Belly plate of a walking robot, carrying the lower ends of six hip joints and the battery opening. Datum: centre of the flat inner face, z outward.

Requirements:
- At x = -85, 0, 85 and y = ±53.5, a 5 mm pin enters 3.8 mm deep and runs in a ball bearing 5 x 10 x 4 flush with the inner face. The pin's collar, 6.6 mm across, stands 0.5 mm off the bearing. Each bearing takes up to 100 N sideways.
- Four hexagon posts, 6 mm across flats and tapped M3, at (±44, ±23), ending at z = 1. M3 x 12 cap screws hold them from outside.
- Tongues of head and abdomen are screwed to the inner face, with M3 threads at (±91, ±10).
- A battery, 105 x 34 x 17 mm, centred at x = 5, passes through and sits with its outer side at z = 8. Two straps, 12 x 1.3 mm, go round it and its hatch at x = ±26. The hatch, 127.4 x 34.9 mm with two lugs 13.4 mm wide out to y = ±30.7, seats at z = 8 and is held by M3 thumb screws at (0, ±24).
- The hatch must come out by hand.
- 20 a year, for dry rooms.

The battery takes out the middle of the plate, just where it would be stiffest. I therefore make a dome in PA12 powder and leave a frame round the opening: a spine 133 x 41 mm, relieved only 3 mm deep, and a cross rib 19 mm wide. Beside the 35.5 mm bay the spine leaves walls of 2.75 mm, and 1.7 mm at the notches for the battery's straps. Elsewhere the dome is hollow with a skin of 2.4 mm, measured vertically. Towards the sides the hollow runs on under a 1.2 mm lid and opens into the middle, so the powder can get out.

Powder printing isn't accurate enough for a bearing, so the six seats are bored to 9.95 mm in one set-up. Less its 0.4 mm lead-in, a seat bears on 3.6 mm of the ring, so at 100 N it sees 100 / (10 x 3.6) = 2.8 MPa. The outer ring stops on a shoulder.

The hatch rests on 2.5 mm ledges at the bay's ends and on seats under its lugs. A notch 18 mm wide at each end lets a finger under it.

The model, in CadQuery:

```python
"""Lower plate. Built dome up; it is fitted upside down."""

import cadquery as cq
from math import atan2, copysign, cos, dist, hypot, pi, sin, sqrt

UP = (True, True, False)
LEAD_IN = 0.4
BEARING_D = 10
BEARING_W = 4
SEAT_D, SEAT_RELIEF = BEARING_D - 0.05, 8  # bored; the bearing is shut in between its shoulder and the pin's collar
PIN_SIGHT = 4
HIP_X, HIP_Y, LOBE_R = 85, 53.5, 21
HIPS = [(x, y) for y in (-HIP_Y, HIP_Y) for x in (-HIP_X, 0, HIP_X)]
RIM = 1.5
DOME = [  # height; centre of the corner lobe; of the side lobe; centre and radius of the scallop; radius of the hollow ends; how far the scallop's rolled lip stands out
    (RIM, (HIP_X, HIP_Y), HIP_Y, (HIP_X / 2, 54), 21.5, 187, 0),
    (4, (83.5, 54), 50.5, (43, 54), 23.5, 180, 1.8),
    (5.2, (81.5, 51.5), 48.5, (43, 54), 24.4, 177, 1.6),
    (6.3, (79, 47.5), 46, (43.5, 54.5), 25.5, 175, 0),
    (7.4, (76, 41.5), 43, (44, 54.5), 26.5, 172, 0),
    (8.6, (72, 34), 40, (44.5, 55), 28, 170, 0),
    (11, (60, 20), 32, (46, 56), 32, 170, 0),
    (13.5, (42, 10.5), 21, (49, 60), 39.5, 170, 0),
    (15.3, (22, 6), 9, (62, 74), 61.5, 170, 0),
]
CROWN_R, CROWN_Z, CROWN_RISE = 32, 16.3, 0.9
HOLLOW_L, HOLLOW_W, HOLLOW_RIM, HIP_PAD, DOME_SKIN = 166, 122, 6, 17.5, 2.4
OPEN_W, OPEN_RIM, LID = 76, 11, 1.2  # the lower plate's hollow is open only this far; beyond, it runs on under the flat face
SPINE, RIB, HOLLOW_DEPTH = (133, 41), (19, 67), 3  # the lower plate's frame round the battery bay
POST_X, POST_Y = 44, 23
POSTS = [(x, y) for x in (-POST_X, POST_X) for y in (-POST_Y, POST_Y)]
POST_SUNK = 1
POST_PAD = 10
POST_SCREW_SEAT = 6
SHELL_SCREW_X, SHELL_SCREW_Y, SHELL_SCREW_SEAT = 91, 10, 2.4
SHELL_SCREWS = [(x, y) for x in (-SHELL_SCREW_X, SHELL_SCREW_X) for y in (-SHELL_SCREW_Y, SHELL_SCREW_Y)]
BATTERY_W = 34
BATTERY_SUNK = 8
BAY_L, BAY_W, BAY_R = 123, 35.5, 1.5
HATCH_LEDGE = 2.5
HATCH_WING = 14
HATCH_SCREW_Y = 24
HATCH_SCREWS = [(0, side * HATCH_SCREW_Y) for side in (1, -1)]
FINGER_W, FINGER_L = 18, 16  # a notch at each end of the bay lets a finger under the hatch
TIE_X = 26
TIE_W = 12
TIE_T = 1.3


def contour(corner, side_y, scallop, scallop_r, end_r, lip):
    """Points round six lobes joined by tangent hollow arcs; the lip fades out toward the lobes."""
    corner_r, side_r = dist(corner, scallop) - scallop_r, dist((0, side_y), scallop) - scallop_r
    end_x = corner[0] + sqrt((end_r + corner_r) ** 2 - corner[1] ** 2)
    to_end = atan2(corner[1], end_x - corner[0])
    from_corner = atan2(scallop[1] - corner[1], scallop[0] - corner[0]) % (2 * pi)
    from_side = atan2(scallop[1] - side_y, scallop[0])
    arcs = [(end_x, 0, end_r, 0, pi, pi - to_end, 3), (*corner, corner_r, 0, -to_end, from_corner, 5),
            (*scallop, scallop_r, lip, from_corner - pi, from_side - pi, 5), (0, side_y, side_r, 0, from_side, pi / 2, 3)]
    spokes = [(x, y, r - out * sin(pi * k / n), a + (b - a) * k / n) for x, y, r, out, a, b, n in arcs for k in range(n)]
    quarter = [(x + r * cos(turn), y + r * sin(turn)) for x, y, r, turn in spokes]
    half = quarter + [(0, side_y + side_r)] + [(-x, y) for x, y in quarter[:0:-1]]
    return half + [(-x, -y) for x, y in half]


def ring(points):
    """A smooth closed curve."""
    spline = cq.Edge.makeSpline([cq.Vector(*p) for p in points], periodic=True, parameters=list(range(len(points) + 1)))
    return cq.Wire.assembleEdges([spline])


def swell():
    """The plate's six-lobed dome, solid, on its flat face."""
    levels = [[(x, y, z) for x, y in contour(*row)] for z, *row in DOME]
    levels.append([(CROWN_R * x / hypot(x, y), CROWN_R * y / hypot(x, y), CROWN_Z) for x, y, _ in levels[-1]])
    plate = cq.Workplane(obj=cq.Solid.makeLoft([ring(level) for level in levels]))
    rim = cq.Solid.extrudeLinear(plate.faces("<Z").val(), cq.Vector(0, 0, -RIM))

    cap_x, cap_top = CROWN_R - 0.5, CROWN_Z + CROWN_RISE
    cap_r = (cap_x**2 + CROWN_RISE**2) / (2 * CROWN_RISE)
    half_turn = atan2(CROWN_RISE, cap_x)
    crown = (
        cq.Workplane("XZ")
        .moveTo(0, cap_top)
        .threePointArc((cap_r * sin(half_turn), cap_top - cap_r * (1 - cos(half_turn))), (cap_x, CROWN_Z))
        .lineTo(0, CROWN_Z)
        .close()
        .revolve(360, (0, 0, 0), (0, 1, 0))
    )
    return plate.union(cq.Workplane(obj=rim)).union(crown)


def hollow_block(width, rim, height):
    """A plate's hollow, which leaves a rim round the scallops and pads for the posts."""
    scallops = cq.Workplane().rarray(HIP_X, 2 * HIP_Y, 2, 2).circle(LOBE_R + rim).extrude(height)
    pads = (
        cq.Workplane()
        .pushPoints([(x, y + copysign(POST_PAD / 2, y)) for x, y in POSTS])
        .slot2D(2 * POST_PAD, POST_PAD, 90)
        .extrude(height)
    )
    return (
        cq.Workplane()
        .box(HOLLOW_L, width, height, centered=UP)
        .cut(scallops)
        .edges("|Z")
        .fillet(2)
        .cut(pads)
    )


def dome():
    """The dome hollowed to a skin; it keeps a spine, a cross rib and the flat face of its lobes."""
    solid = swell()
    hollow = (
        hollow_block(HOLLOW_W, HOLLOW_RIM, CROWN_Z)
        .cut(cq.Workplane().pushPoints(HIPS).circle(HIP_PAD / 2).extrude(CROWN_Z))
        .translate((0, 0, LID))
        .union(hollow_block(OPEN_W, OPEN_RIM, LID))
        .cut(cq.Workplane(origin=(0, 0, HOLLOW_DEPTH)).box(*SPINE, CROWN_Z, centered=UP))
        .cut(cq.Workplane().box(*RIB, 2 * CROWN_Z, centered=UP))
        .intersect(solid.translate((0, 0, -DOME_SKIN)))
    )
    return solid.cut(hollow)


def bores(places, *steps):
    """Stepped holes up from z = 0, with a lead-in: (diameter, depth) for each step."""
    mouth, points, top = steps[0][0] / 2, [], LEAD_IN
    for diameter, depth in steps:
        points += [(diameter / 2, top), (diameter / 2, depth)]
        top = depth
    hole = (
        cq.Workplane("XZ")
        .polyline([(0, 0), (mouth + LEAD_IN, 0), *points, (0, top)])
        .close()
        .revolve(360, (0, 0, 0), (0, 1, 0))
        .val()
    )
    return cq.Workplane().pushPoints(places).eachpoint(lambda place: hole.moved(place))


def bearing_seats(places):
    """The outer ring stops on a shoulder; the inner ring runs clear of the floor."""
    return bores(places, (SEAT_D, BEARING_W), (SEAT_RELIEF, BEARING_W + 0.4), (PIN_SIGHT, 20))


def button_head_holes(places, seat):
    """Counterbored holes for M3 button heads, through a dome."""
    heads = cq.Workplane(origin=(0, 0, seat)).pushPoints(places).circle(3.2).extrude(CROWN_Z)
    return cq.Workplane().pushPoints(places).circle(1.7).extrude(CROWN_Z).union(heads)


def hatch_room():
    """The battery hatch's share of the lower dome: it seats on a ledge at each end and under two wings."""
    wings = (
        cq.Workplane(origin=(0, 0, BATTERY_SUNK))
        .slot2D(2 * HATCH_SCREW_Y + HATCH_WING, HATCH_WING, 90)
        .extrude(CROWN_Z)
    )
    return (
        cq.Workplane(origin=(0, 0, BATTERY_SUNK))
        .box(BAY_L + 2 * HATCH_LEDGE, BAY_W, CROWN_Z, centered=UP)
        .edges("|Z")
        .fillet(BAY_R)
        .union(wings)
    )


def tie_notches():
    return cq.Workplane().rarray(2 * TIE_X, BATTERY_W + TIE_T, 2, 2).rect(TIE_W + 1, TIE_T + 1).extrude(2 * CROWN_Z)


# the battery bay and its hatch's seat
bay = cq.Workplane().box(BAY_L, BAY_W, BATTERY_SUNK, centered=UP).edges("|Z").fillet(BAY_R)
plate = dome().cut(bay).cut(hatch_room()).cut(tie_notches())

# heat-set inserts M3
plate = plate.cut(cq.Workplane().pushPoints(HATCH_SCREWS).circle(2).extrude(BATTERY_SUNK))

# the finger notches
plate = plate.cut(cq.Workplane().slot2D(BAY_L + 2 * FINGER_L, FINGER_W).extrude(CROWN_Z))

plate = (
    plate.cut(bearing_seats(HIPS))
    .cut(bores(POSTS, (7.2, POST_SUNK), (3.4, POST_SCREW_SEAT), (6.2, CROWN_Z)))
    .cut(button_head_holes(SHELL_SCREWS, SHELL_SCREW_SEAT))
)

result = plate
```
